This ring turns with the output of a thin reducer and carries the arm's link. The datum is the mounting face and main axis.

It runs on 36 crossed rollers, 1.5 × 1.4 mm, centred on a 29.3 mm circle at 3.7 mm height. The outer ring, 29.6 mm in bore, is one piece without an opening, so rollers must enter through yours. A 2.49 mm plug, locked by a 1 × 4 mm spring pin, will close the way in.

The output gear seats at 8.2 mm, with a 22.48 mm pilot reaching down to 6.9 and a 22.5 × 0.5 mm O-ring at the joint. Twelve M1.6 screws on a 26.3 mm circle hold it, reaching 1.7 mm below the seat. They follow a 22.5° grid, with every fourth place empty. A lip seal rubs on a 29 mm diameter from 6.3 to 7.9 mm.

A fixed diaphragm lies below, its top at 1.5 mm; inside, a toothed tube sweeps 20.9 mm. Loads at rest are 1,290 N down and 4 N m of tilt. Yearly need: 1,500.

The groove and the threads compete for the same steel, so their distance sets the section. Threads are 2.3 mm deep and drilled to 2.9. That leaves 1.0 mm between drill and raceway, twice the 0.5 mm hard skin.

The ring is 100Cr6, turned from tube, drilled and tapped, then hardened at the raceway and ground. It spans 1.9 to 8.2 mm, which keeps 0.4 mm above the standing diaphragm. Its 22.5 mm bore centres the gear's pilot and clears the moving teeth. A step 0.4 mm deep at the top of the bore squeezes the O-ring.

Rollers enter through a 2.5 mm radial hole at groove height; a roller measures at most 2.05 mm across its corners. The hole sits under one of the empty screw places. The pin's hole rises there to 6.3 mm, and would run into a thread's drilling at any place that has a screw.

The model, in CadQuery:

```python
"""Inner ring."""

from math import cos, radians, sin, sqrt, tan
import cadquery as cq

EDGE = 0.15
LEAD_IN = 0.3
M1_6, M1_6_PITCH = 1.6, 0.35
DRILL_POINT = 140
RACE_D = 29.3
RACE_Z = 3.7
ROLLER_D = 1.5
RACE_PLAY = 0.01
VEE = (ROLLER_D + RACE_PLAY) / sqrt(2)
RELIEF_W = 0.5
RELIEF = VEE + 0.03
INNER_D = 29.0
INNER_BORE = 22.5
INNER_BOTTOM = 1.9
INNER_TOP = 8.2
INNER_THREAD_L = 2.3
INNER_DRILL_L = 2.9
PLUG_HOLE_D = 2.5
PIN_D = 1.0
PIN_R = 12.4
PIN_HOLE_L = 4.4
GLAND_W = 0.7
GLAND_DEPTH = 0.4
SPLINE_CIRCLE = 26.3
SPLINE_HOLES = 16
SPLINE_PLACES = [k * 360 / SPLINE_HOLES for k in range(SPLINE_HOLES)]
SCREW_ANGLES, DOWEL_ANGLES, BOLT_ANGLES = SPLINE_PLACES[::4], SPLINE_PLACES[2::4], SPLINE_PLACES[1::2]
PLUG_ANGLE = DOWEL_ANGLES[0]  # one of the four empty screw places, where the ring has no thread


def polar(r, angle):
    return r * cos(radians(angle)), r * sin(radians(angle))


def on_circle(d, angles):
    return [polar(d / 2, a) for a in angles]


def turned(points):
    """A profile of (radius, z) points revolved about the Z axis."""
    return cq.Workplane("XZ").polyline(points).close().revolve(360, (0, 0), (0, 1))


def blind_hole(d, depth):
    """A hole down from the origin that ends in the drill's point."""
    return turned([(0, 0), (0, -depth - d / 2 / tan(radians(DRILL_POINT / 2))), (d / 2, -depth), (d / 2, 0)])


def tapped_hole(d, pitch, thread, drilled):
    """A blind thread down from the origin, with its mouth chamfered and the tap drill running on below it."""
    drill_r = (d - pitch) / 2
    return turned([
        (0, 0), (d / 2 + EDGE, 0), (d / 2, -EDGE), (d / 2, -thread), (drill_r, -thread),
        (drill_r, -drilled), (0, -drilled - drill_r / tan(radians(DRILL_POINT / 2))),
    ])


def vee(side, land_r):
    """Raceway from its lower to its upper edge, with the wheel's relief at the apex; side is 1 outside the rollers, -1 inside."""
    r, half = RACE_D / 2, RELIEF_W / 2
    mouth = VEE - side * (land_r - r)
    lower = [(land_r, -mouth), (r + side * (VEE - half), -half), (r + side * RELIEF, -half)]
    return [(x, RACE_Z + z) for x, z in lower] + [(x, RACE_Z - z) for x, z in reversed(lower)]


gland_r, gland_z = INNER_BORE / 2 + GLAND_W, INNER_TOP - GLAND_DEPTH
ring = (
    turned([
        (INNER_BORE / 2, INNER_BOTTOM), (INNER_D / 2, INNER_BOTTOM), *vee(-1, INNER_D / 2), (INNER_D / 2, INNER_TOP),
        (gland_r, INNER_TOP), (gland_r, gland_z), (INNER_BORE / 2, gland_z),
    ])
    .faces("<Z").edges().chamfer(LEAD_IN)
    .faces(">Z").edges(cq.selectors.RadiusNthSelector(-1)).chamfer(LEAD_IN)
)

thread_hole = tapped_hole(M1_6, M1_6_PITCH, INNER_THREAD_L, INNER_DRILL_L).val()
ring = ring.cut(
    cq.Workplane("XY", origin=(0, 0, INNER_TOP))
    .pushPoints(on_circle(SPLINE_CIRCLE, [a - PLUG_ANGLE for a in SCREW_ANGLES + BOLT_ANGLES]))
    .eachpoint(lambda loc: thread_hole.moved(loc), True)
)

# The rollers are fed through this hole, from the bore
ring = ring.cut(cq.Workplane("YZ", origin=(0, 0, RACE_Z)).circle(PLUG_HOLE_D / 2).extrude(INNER_D))

ring = ring.cut(
    blind_hole(PIN_D, PIN_HOLE_L).rotate((0, 0, 0), (1, 0, 0), 180).translate((PIN_R, 0, INNER_BOTTOM))
)

result = ring
```
